Job: link a latch lever to a moulded hook, and pull two halves of a plastic ring together. Datum: the lever's rivet, latch shut, x toward the ring, y up, mm.

- Hook: 11.7 wide, with a groove of R1.2 for the link at (2.1, 19). It stands out to x -1.8.
- Lever: cheeks 1 thick, 14.2 over their outsides, with Ø2.5 holes at (2.0, -8.8). The link has to be fitted after the lever is riveted on.
- As the lever passes dead centre, the distance from hook to holes grows by 0.34 and then falls back. Pivot play takes up 0.4.
- Pull at rest: 50 N or more. Peak: 450 N at most, for the plastic's sake.

It is swung off the hook by hand. Damp indoor air. Annual quantity 20,000.

The link has to give 0.34 mm without passing 450 N. Two straight 2 mm legs, 28 mm long, would be some 40,000 N/mm stiff, so the legs themselves must be springs.

I bend each leg outward into a knee of 6 mm radius, 4.4 mm off the line of pull as formed and about 3.8 mm at the peak. With the give of the other bends and of the plastic, the latch comes to roughly 600 N/mm (estimated). Formed 0.6 mm short, the bail uses 0.4 mm on play, rests at about 120 N and peaks near 320 N. Bending at the knee is then 160 x 3.8 / 0.785 = 775 MPa, and up to about 1,100 MPa inside the curve (estimated), hence 301 spring wire.

The program draws the bail free, as it is formed: 27.2 mm from holes to hook, where the shut latch measures 27.8 mm. Formed to 27.8 mm, with its knees at 39°, it would only take up play and not pull at all, so each knee is bent to 47°.

The legs are 18.4 mm apart between centres and pass outside the lever. The ends turn inward and stop 8.6 mm apart, so they reach through both cheeks and are sprung open 2.8 mm a side to go in. The corners have a 2.1 mm radius. A CNC wire former makes it in one run.

The part in FreeCAD (millimetres):

```python
"""Bail, free as it is formed: it hangs in the shut lever and ends short of its seat in the hook.

The origin is the ring's centre, and the lever's rivet is at PIVOT. x and y point as in the brief.
"""

import math

import FreeCAD as App
import Part
from FreeCAD import Vector

PIVOT = (-60, -9)
CATCH = (-57.9, 10)  # the bail's seat in the hook
BAIL_SHORT = 0.6  # of the seat: 0.4 takes up the play of the pivots, the rest pulls
LEVER_TILT = 25
BAIL_HOLE = (8.8, -1.9)
WIRE, BAIL_W, BAIL_R, KNEE, KNEE_R = 2, 18.4, 2.1, (-62.8, 2), 6
BAIL_RADII = [BAIL_R, KNEE_R, BAIL_R] * 2  # the knees are the latch's spring, so they are bent wide
BAIL_GAP = 8.6  # between the ends of the wire, which are sprung apart to go into the lever


def bail_eye(lift=0):
    """Where the bail hangs in the lever, in the ring's plane, with the lever lifted so many degrees."""
    turn = App.Rotation(Vector(0, 0, 1), LEVER_TILT - 90 - lift)
    return Vector(*PIVOT, 0) + turn.multVec(Vector(*BAIL_HOLE, 0))


def bail_corners():
    """Corners of the wire, from one end over the hook to the other."""
    x, y, _ = bail_eye()
    top = (CATCH[0], CATCH[1] - BAIL_SHORT)
    leg = [(x, y, BAIL_GAP / 2), (x, y, BAIL_W / 2), (*KNEE, BAIL_W / 2), (*top, BAIL_W / 2)]
    return [Vector(*p) for p in leg + [(x, y, -z) for x, y, z in reversed(leg)]]


def rounded_path(corners, radii):
    """Wire through the corners, each inner one rounded to its radius."""
    edges = []
    start = corners[0]
    for before, corner, after, radius in zip(corners, corners[1:], corners[2:], radii):
        u = (before - corner).normalize()
        v = (after - corner).normalize()
        half = u.getAngle(v) / 2
        setback = radius / math.tan(half)
        arc_start = corner + u * setback
        arc_mid = corner + (u + v).normalize() * (radius / math.sin(half) - radius)
        arc_end = corner + v * setback
        edges.append(Part.LineSegment(start, arc_start).toShape())
        edges.append(Part.Arc(arc_start, arc_mid, arc_end).toShape())
        start = arc_end
    edges.append(Part.LineSegment(start, corners[-1]).toShape())
    return Part.Wire(edges)


corners = bail_corners()
path = rounded_path(corners, BAIL_RADII)
profile = Part.Wire([Part.makeCircle(WIRE / 2, corners[0], Vector(0, 0, 1))])
bail = path.makePipeShell([profile], True, False)

result = bail
Part.show(result)
```
